We need the upright that carries the tail of a passenger multicopter on the ground; two per craft, six a year. Heights are from the ground. Its top is welded to the flat underside of an aluminium frame rail, 40 mm wide with corners rounded to 3.8 mm, at 280 mm. Its foot stands on a rubber pad whose top is at 6 mm, and is glued to it all round. A 3 mm cross plate lies flat against its rear face and is held by two M8 bolts running fore and aft, at 32 and 72 mm. On the way up the post passes a round 46 mm hole in the cabin skin, centred on it, and must not touch the edge. A hard landing puts 2.7 kN straight up through it. Ground handling can push 0.6 kN sideways at the foot. It lives outdoors.

The post is a short column welded at the top, so the sideways push decides its section. I take 30 mm square 6061-T6 tube with a 3.5 mm wall, which welds to the aluminium rail. The push gives 0.6 kN × 274 mm = 164 N m, or about 59 MPa, and 77 MPa if it comes diagonally, against some 110 MPa that 6061 keeps beside a weld. The landing load adds only 9 MPa at the bolt holes.

At 30 mm wide it leaves 5 mm of rail on either side for the weld bead, 1.2 mm of it flat and the rest on the rail's rounded corner. A bead 3.5 mm wide ends where the corner has fallen by 0.8 mm, which the welder fills. Across its rounded corners it measures 39 mm, so it clears the 46 mm skin hole by 3 mm all round. A square tube also gives the cross plate a flat face.

It is sawn square to 274 mm. Two 9 mm holes go through both walls, 26 and 66 mm from the lower end, for the M8 bolts.

The glued pad closes the post's foot, so without a drain, water that seeps in round the bolts could stand 21 mm deep and freeze. A 5 mm hole lets it out, through the front wall only, 6 mm from the lower end, where the push bends it least. Its lower edge is 3.5 mm above the pad, clear of the glue, and the little water left below it has room to freeze upward.

CAD program (CadQuery, mm):

```python
"""Stand post, lying along x: +x is up, +z is to the rear, and x = 0 is 143 mm above the ground."""

import cadquery as cq

TUBE_WALL = 3.5
TUBE_CORNER = 3.8
RAIL_Z = 320
RAIL_H = 80
STAND_POST = 30
STAND_BOLTS = (32, 72)
STAND_DRAIN_D, STAND_DRAIN_UP = 5, 6  # diameter, height above the post's lower end
GROUND_PAD = (120, 56, 6)
CLEAR = {3: 3.4, 4: 4.5, 5: 5.5, 6: 6.6, 8: 9, 10: 11}

STAND_POST_Z = GROUND_PAD[2]  # the posts stand on the pads
STAND_POST_L = RAIL_Z - RAIL_H / 2 - STAND_POST_Z


def box_tube(length, w, h, wall=TUBE_WALL):
    """Box section along x, about its middle."""
    bore = cq.Workplane("XY").box(length, w - 2 * wall, h - 2 * wall).edges("|X").fillet(TUBE_CORNER - wall)
    return cq.Workplane("XY").box(length, w, h).edges("|X").fillet(TUBE_CORNER).cut(bore)


bolt_holes = (
    cq.Workplane("XY")
    .pushPoints([(z - STAND_POST_Z - STAND_POST_L / 2, 0) for z in STAND_BOLTS])
    .circle(CLEAR[8] / 2)
    .extrude(STAND_POST, both=True)
)

# drain, in the front wall only
drain = (
    cq.Workplane("XY", origin=(STAND_DRAIN_UP - STAND_POST_L / 2, 0, -STAND_POST / 2))
    .circle(STAND_DRAIN_D / 2)
    .extrude(2 * TUBE_WALL, both=True)
)

result = box_tube(STAND_POST_L, STAND_POST, STAND_POST).cut(bolt_holes).cut(drain)
```
